Two facing blades score the jacket of flat cable between a tool's handles and must stop 1.15 mm apart, clear of 1.0 mm cores. Each lies on a handle's flat face, located by an M2 screw and a 4 mm pin 6.5 mm beside it, on the left on one handle and on the right on the other; when shut, the line midway between the blades runs 7.576 mm from the screw, and the cable lies between 8 mm on the pin's side and 6.6 mm on the other. The pin stands 0.7 mm out of the face, and the last 0.3 mm of that is chamfered. A cover leaves 0.9 mm above the face, strip length is measured from that face, a hard squeeze on narrow cable can put 900 N on a blade beside the pin, and the tools need 100,000 blades a year.

One blade should serve both handles, so it is symmetrical: a 2.1 mm hole in the middle and an open notch, 4.1 mm wide, at each end. Whichever side the pin is on, a notch fits it.

The edge lies 7.0 mm from the screw, which leaves 2 x (7.576 - 7.0) = 1.15 mm between the blades. It is 16 mm long and straight, so the bevel can be ground in one pass that runs out at both ends. The 20 degree bevel is on the outer side only, which keeps the edge in the plane of the handle's face, where strip length is measured.

It is 0.5 mm O1 tool steel, which clears the cover by 0.4 mm, blanked soft and hardened to 58 HRC. The pin's chamfer leaves 0.4 mm of the blade's thickness to bear, and only the round inner half of the notch, 2 mm wide, wraps the pin. With all 900 N on the pin, the notch bears 900 / (2 x 0.4) = 1,125 MPa, which the hardened steel stands, as it yields near 2,000 MPa.

The part in OpenSCAD (millimetres):

```openscad
// Stripper blade.

$fn = 96;

PLAY = 0.1;
PIN_D = 4;
BLADE_M = 2;
PIN_Y = 20.5;
OPEN = 18;
SWING = 12; // of each handle
BLADE_SCREW = [34.3, -16.6];
BLADE_L = 16;
BLADE_T = 0.5;
BLADE_BACK = 3.5;
BLADE_R = 0.6;
BEVEL = 20;
KEY_X = 6.5;
STRIP_GAP = 1.15; // with the handles shut; flat cord has cores of 0.9 to 1

// Height of a point of the lever
function lever_y(point, turned = 0) =
    PIN_Y + point[0] * sin(OPEN - turned) + point[1] * cos(OPEN - turned);

STRIPPER_REACH = round(100 * (lever_y(BLADE_SCREW, SWING) - STRIP_GAP / 2)) / 100;

module slot(length, d) {
    hull()
        for (side = [-1, 1])
            translate([side * (length - d) / 2, 0])
                circle(d = d);
}

// The stock runs 1 past the edge, and the bevel takes that off.
module outline(reach) {
    hull() {
        translate([-BLADE_L / 2, -reach - 1])
            square([BLADE_L, 1]);
        for (side = [-1, 1])
            translate([side * (BLADE_L / 2 - BLADE_R), BLADE_BACK - BLADE_R])
                circle(r = BLADE_R);
    }
}

// One screw clamps it, and a notch on the lever's pin keeps it from turning.
module blade(reach, thickness, notches) {
    height = 2 * thickness;
    run = height / tan(BEVEL);

    difference() {
        linear_extrude(height = thickness)
            difference() {
                outline(reach);
                for (i = [0 : notches - 1])
                    rotate(180 + i * 360 / notches)
                        translate([2 * KEY_X, 0])
                            slot(2 * KEY_X + PIN_D + PLAY, PIN_D + PLAY);
                circle(d = BLADE_M + PLAY);
            }

        // bevel
        rotate([90, 0, 90])
            linear_extrude(height = 2 * BLADE_L, center = true)
                polygon([
                    [-reach - run, -height],
                    [-reach + run, height],
                    [-reach - run, height]
                ]);
    }
}

blade(STRIPPER_REACH, BLADE_T, notches = 2);
```
